A long sheet hood over a gripper is made in three lengths. Where two lengths meet, their side skirts must be held in line from behind.

- The skirts are upright, of 2 mm sheet, with a 2 mm gap between their ends. Take the middle of the gap as the datum.
- Each skirt has one 5.5 mm hole, 18 mm from the datum. Both holes are at the same height.
- 11 mm above the holes the skirt bends inward.
- M5 x 8 screws come from outside. The hood is put together on the bench, open from below. A deck then closes it, and after that nobody can hold a nut behind the sheet.
- It only aligns the sheets and stops them rattling.
- The place is over open food and is washed.
- 2,800 are needed a year.

Since no hand reaches behind the finished hood, the strap has to be its own nut. It is a bar of stainless steel 304, 5 mm thick, with two M5 threads 36 mm apart. Five millimetres gives about six turns of thread, ample for screws that only hold sheet together. The 8 mm screw passes 2 mm of skirt and the whole strap, and shows 1 mm behind. The strap is held in place from below and screwed on before the deck is fitted. From then on only one of its screws may be out at a time, or it drops inside the hood.

The strap is 60 mm long, which puts the middle of each thread 12 mm from the end and bridges the gap with a straight, stiff back. It is 20 mm high. Its upper edge therefore lies 10 mm above the holes, 1 mm under the start of the bend, and the strap sits flat on the skirt.

The blanks are laser-cut with 3 mm corners and then tapped. They need no coating that could come off over the food. The part is symmetrical and can't be fitted the wrong way round.

The model, in OpenSCAD:

```openscad
// Seam strap, drawn lying flat: x runs along the skirts from the middle of the gap, y is the height from the holes, and z the thickness.

$fn = 96;
eps = 0.01;

panel_t = 5;
strap_size = [60, 20];
corner_r = 3;
strap_bolts = [[-18, 0], [18, 0]];
bolt_d = 5;

module outline(size, r) {
    offset(r = r) offset(delta = -r) square(size, center = true);
}

module tapped(points, d, depth) {
    for (p = points)
        translate([p[0], p[1], -eps])
            cylinder(d = d, h = depth + 2 * eps);
}

difference() {
    linear_extrude(panel_t) outline(strap_size, corner_r);
    tapped(strap_bolts, bolt_d, panel_t);
}
```
